Inside a robot's torso, each shoulder drive needs a backing that holds it in its bore and takes its torque into the frame.

- Drive: 68 diameter. On its rear, four M4 threads and two 4 mm dowels on a 59 circle, the dowels toward front and back, the threads 45 degrees from them. A cable bush and a slanted lead stand out of it, within 33 diameter.
- Frame: bore 68.1, which goes on 10 mm past the drive's rear. Its wall there is 4 thick. Halfway along that length are four radial clearance holes for M4, countersunk from outside the wall, 22 degrees to either side of straight front and straight back.
- Next to it inside lies a cable cage, with a 3 mm peg 24 below the axis that must be kept from turning.
- Drive and backing are joined on the bench and enter from outside.
- 20 N m lasting, 64 peak. 200 a year.

The drive goes in from outside, but its screws are at the back, where no driver reaches once it is in the frame. So the plate goes on first, and the pair is then fixed through its rim, from the torso's open front and back.

That takes threads in the edge, hence a ring 10 thick, turned from 6061 tube and anodised. It is 68 outside, like the drive, so both slide down the same bore. The 36 hole passes bush and lead.

Peak torque loads each dowel with 64 / (2 × 0.0295) = 1080 N and each rim screw with 64 / 0.034 / 4 = 470 N. The rim threads run inward between the dowels and the countersunk drive screws, about 11 mm from either at that radius. A 4 mm hole takes the cage's 3 mm peg with play, since it only has to stop the cage from turning.

The part in build123d (millimetres):

```python
"""Shoulder plate.

z runs along the drive's axis, out of the torso, from the drive's output face: the drive's rear is at -59, and the plate lies from there to -69.
x points up, and y lies along front and back."""

import math
from collections import namedtuple
from build123d import *

CLAMP = 0.2  # stays open between two pieces that clamp a bearing ring
LEAD = 0.5  # lead-in chamfers
SEAM = 1  # between links that turn on each other
PITCH = {2: 0.4, 2.5: 0.45, 3: 0.5, 4: 0.7, 5: 0.8, 6: 1}
CLEARANCE = {2: 2.4, 2.5: 2.9, 3: 3.4, 4: 4.5, 5: 5.5, 6: 6.6}
COUNTERBORE = {2: 4.5, 2.5: 5, 3: 6.5, 4: 8, 5: 10, 6: 11}
HEADS = {  # across, high
    "ISO4762": {2: (3.8, 2), 2.5: (4.5, 2.5), 3: (5.5, 3), 4: (7, 4), 5: (8.5, 5), 6: (10, 6)},
    "ISO7380": {3: (5.7, 1.65), 4: (7.6, 2.2), 5: (9.5, 2.75), 6: (10.5, 3.3)},
    "ISO10642": {d: (2.24 * d, 0.62 * d) for d in PITCH},
}
CAP, BUTTON, SUNK = HEADS
SINK_RIM = 1  # a countersink runs on so far above its screw's head
X = Vector(1, 0, 0)
Z = Vector(0, 0, 1)
ADD = Mode.ADD
CUT = Mode.SUBTRACT
ORIGIN, OVER = Location(), Rot(0, 180, 0)


def aim(at, way, across=None):
    """A place at a point, with its z along way and its x along across."""
    return Plane(Vector(at), x_dir=across, z_dir=Vector(way)).location


def polar(r, angle, z=0):
    return Vector(r * math.cos(math.radians(angle)), r * math.sin(math.radians(angle)), z)


def circle_of(count, d, first=0, z=0):
    return [Location(polar(d / 2, first + 360 * k / count, z)) for k in range(count)]


def outline(plane, points):
    """A sketch through corners (u, v) or (u, v, radius)."""
    corners = [Vector(*p[:2]) for p in points]
    runs = []
    for k, (p, here) in enumerate(zip(points, corners)):
        back, on = (corners[k - 1] - here).normalized(), (corners[(k + 1) % len(points)] - here).normalized()
        if len(p) < 3 or not p[2]:
            runs.append([here])
            continue
        half = math.radians(back.get_angle(on)) / 2
        reach, rise = p[2] / math.tan(half), p[2] / math.sin(half) - p[2]
        runs.append([here + back * reach, here + (back + on).normalized() * rise, here + on * reach])
    edges = []
    for run, following in zip(runs, runs[1:] + runs[:1]):
        if len(run) == 3:
            edges.append(Edge.make_three_point_arc(*run))
        if (following[0] - run[-1]).length > 1e-5:
            edges.append(Edge.make_line(run[-1], following[0]))
    return Face(Wire(edges)).moved(plane.location)


def oblong(u0, u1, v0, v1, r=0):
    return [(u0, v0, r), (u1, v0, r), (u1, v1, r), (u0, v1, r)]


def spin(profile, place=ORIGIN, mode=ADD):
    """Revolves a profile of (radius, z) about the z of a place."""
    return revolve(outline(Plane.XZ, profile).moved(place), Axis(place), mode=mode)


def ring(bore, d, start, end, lead=0):
    """The profile of a ring, with lead-ins on its four edges."""
    a, b = bore / 2, d / 2
    if not lead:
        return [(a, start), (b, start), (b, end), (a, end)]
    return [(a + lead, start), (b - lead, start), (b, start + lead), (b, end - lead), (b - lead, end), (a + lead, end), (a, end - lead), (a, start + lead)]


Cut = namedtuple("Cut", "kind place size top bottom island", defaults=[0])
Screws = namedtuple("Screws", "standard d length grip places")


def shifted(place, screws):
    return screws._replace(places=[place * p for p in screws.places])


def passed(screws, sunk=0, beyond=0.5):
    """Clearance holes, countersunk, or counterbored from so far above the head's seat."""
    d, deep = screws.d, -screws.grip - beyond
    holes = [Cut("sink" if screws.standard == SUNK else "drill", p, CLEARANCE[d], 0, deep) for p in screws.places]
    wide, floor = (round(HEADS[SUNK][d][0] + 2 * SINK_RIM), SINK_RIM - 0.1) if screws.standard == SUNK else (COUNTERBORE[d], 0)
    return [Cut("mill", p, wide, sunk, floor) for p in screws.places if sunk] + holes


def tapped(screws, through=0):
    """Tapped holes that run on past the screws' tips, or right through a wall of that thickness."""
    bottom = -screws.grip - through if through else -screws.length - 1.5 * PITCH[screws.d]
    return [Cut("tap", p, screws.d, -screws.grip, bottom) for p in screws.places]


def drilled_to(cut):
    """Where the full diameter of a tap drill or a reamer's drill ends."""
    return cut.bottom - (2.2 * PITCH[cut.size] if cut.kind == "tap" else 0.8)


def tool_room(cut):
    """What a cut takes away."""
    if cut.kind == "face":
        return Solid.make_box(900, 900, cut.top - cut.bottom, Plane((-450, -450, cut.bottom))).moved(cut.place)
    if cut.kind == "pocket":
        return Solid.extrude(outline(Plane.XY.offset(cut.bottom), cut.size), Z * (cut.top - cut.bottom)).moved(cut.place)
    if cut.kind == "window":
        (u0, v0, r), _, (u1, v1, _), _ = cut.size
        rims = [outline(Plane.XY.offset(z), oblong(u0 - k, u1 + k, v0 - k, v1 + k, r + k)).outer_wire() for z, k in ((cut.bottom, 0), (cut.top - 2 * LEAD, 0), (cut.top + 0.1, 2 * LEAD + 0.1))]
        return Solid.make_loft(rims, True).moved(cut.place)
    r, top, bottom = cut.size / 2, cut.top, cut.bottom
    profile = [(cut.island / 2, bottom), (r, bottom), (r, top), (cut.island / 2, top)]
    if cut.kind == "tap":
        core = r - PITCH[cut.size] / 2
        profile = [(0, drilled_to(cut) - 0.36 * core), (core, drilled_to(cut)), (core, bottom), (r, bottom), (r, top + 0.3), (0, top + 0.3)]
    elif cut.kind == "ream":
        profile = [(0, drilled_to(cut) - 0.36 * r), (r - 0.1, drilled_to(cut)), (r - 0.1, bottom), (r, bottom), (r, top + 0.3), (0, top + 0.3)]
    elif cut.kind == "sink":
        head = HEADS[SUNK][next(d for d in CLEARANCE if CLEARANCE[d] == cut.size)][0] / 2
        profile = [(0, bottom), (r, bottom), (r, top - head + r), (head + SINK_RIM, top + SINK_RIM), (0, top + SINK_RIM)]
    elif cut.kind == "bore":
        profile = [(0, bottom), (r, bottom), (r, top - LEAD), (r + LEAD + 0.1, top + 0.1), (0, top + 0.1)]
    return Solid.revolve(outline(Plane.XZ, profile), 360, Axis.Z).moved(cut.place)


def machine(cuts):
    """Takes the cuts off the part that is being built, the large ones first."""
    for kinds in (("face",), ("pocket",), ("mill",), ("bore", "window"), ("drill", "sink"), ("tap", "ream")):
        if rooms := [tool_room(cut) for cut in cuts if cut.kind in kinds]:
            add(rooms, mode=CUT)


def radial(place, r, z, angles):
    """Places on a cylinder, looking outward."""
    return [place * aim(polar(r, a, z), polar(1, a), Z) for a in angles]


Drive = namedtuple("Drive", "name d rollers seal gear stack stator_bore balls hub tube pilot recess board face out_screw out_count out_circle "
                            "mount_screw mount_circle mount_angle notch horn cable lead ratio rated peak speed")
MEDIUM = Drive("medium", 68, (40, 56, 8), (44, 52), 14, 16, 38, (12, 21), 18, 8, (17, 5), 50, 41, 37, 4, 4, 30, 4, 59, 45, 9, (5, 12.5), 4, 3, 39, 20, 64, 400)
SEAL_WIDTH = 4
CUP_FLOOR = 7
BOARD_ROOM = 6
COVER_THICK = 2
PAD_THICK, BOARD_THICK = 0.5, 1.6
CARRIER_SPIGOT = 3
Stations = namedtuple("Stations", "flange bearing gear motor floor board rim rear")  # the z of each one's rear face


def stations(size):
    bearing = -SEAM - SEAL_WIDTH - 1 - size.rollers[2]
    motor = bearing - size.gear - size.stack
    floor = motor - CUP_FLOOR
    return Stations(bearing + CARRIER_SPIGOT + CLAMP, bearing, bearing - size.gear, motor, floor, floor - PAD_THICK - BOARD_THICK, floor - BOARD_ROOM, floor - BOARD_ROOM - COVER_THICK)


def mount_screws(size, grip, standard=SUNK):
    a, z = size.mount_angle, stations(size).rear - grip
    places = [aim(polar(size.mount_circle / 2, t, z), -Z, X) for t in (a, 180 - a, 180 + a, -a)]
    return Screws(standard, size.mount_screw, 2 * math.floor((grip + COVER_THICK + 8) / 2), grip + COVER_THICK, places)


def cup_pins(size):
    """On the drive's rear face, looking into the drive."""
    return circle_of(2, size.mount_circle, 90, stations(size).rear)


def floor_holes(size, grip, standard=SUNK, drive=ORIGIN):
    """Right through the floor that a drive stands on, from outside: for its screws and its dowels."""
    screws = shifted(drive, mount_screws(size, grip, standard))._replace(grip=grip)
    return [*passed(screws), *(Cut("ream", drive * p * OVER, size.mount_screw, grip, -0.5) for p in cup_pins(size))]


PLATE_THICK, PITCH_BOSS = 10, MEDIUM.d + 8  # a shoulder pitch drive takes its plate on the bench, and that is screwed in from the open front and back
PLATE_END = stations(MEDIUM).rear - PLATE_THICK
PLATE = ring(36, MEDIUM.d, PLATE_END, stations(MEDIUM).rear, LEAD)
PLATE_SCREWS = Screws(SUNK, 4, 12, 3.7, radial(ORIGIN, PITCH_BOSS / 2 - 0.3, PLATE_END + PLATE_THICK / 2, (68, 112, 248, 292)))
CAGE_PEG, PEG_R = (3, 4), 24  # a peg at each end: across, long, and how far under the axis
PLATE_CUTS = [*floor_holes(MEDIUM, PLATE_THICK), *tapped(PLATE_SCREWS), Cut("drill", Pos(-PEG_R, 0, PLATE_END) * OVER, CAGE_PEG[0] + 1, 0, -PLATE_THICK - 0.5)]
profile = PLATE
cuts = PLATE_CUTS

with BuildPart() as part:
    spin(profile)
    machine(cuts)

result = part.part
```
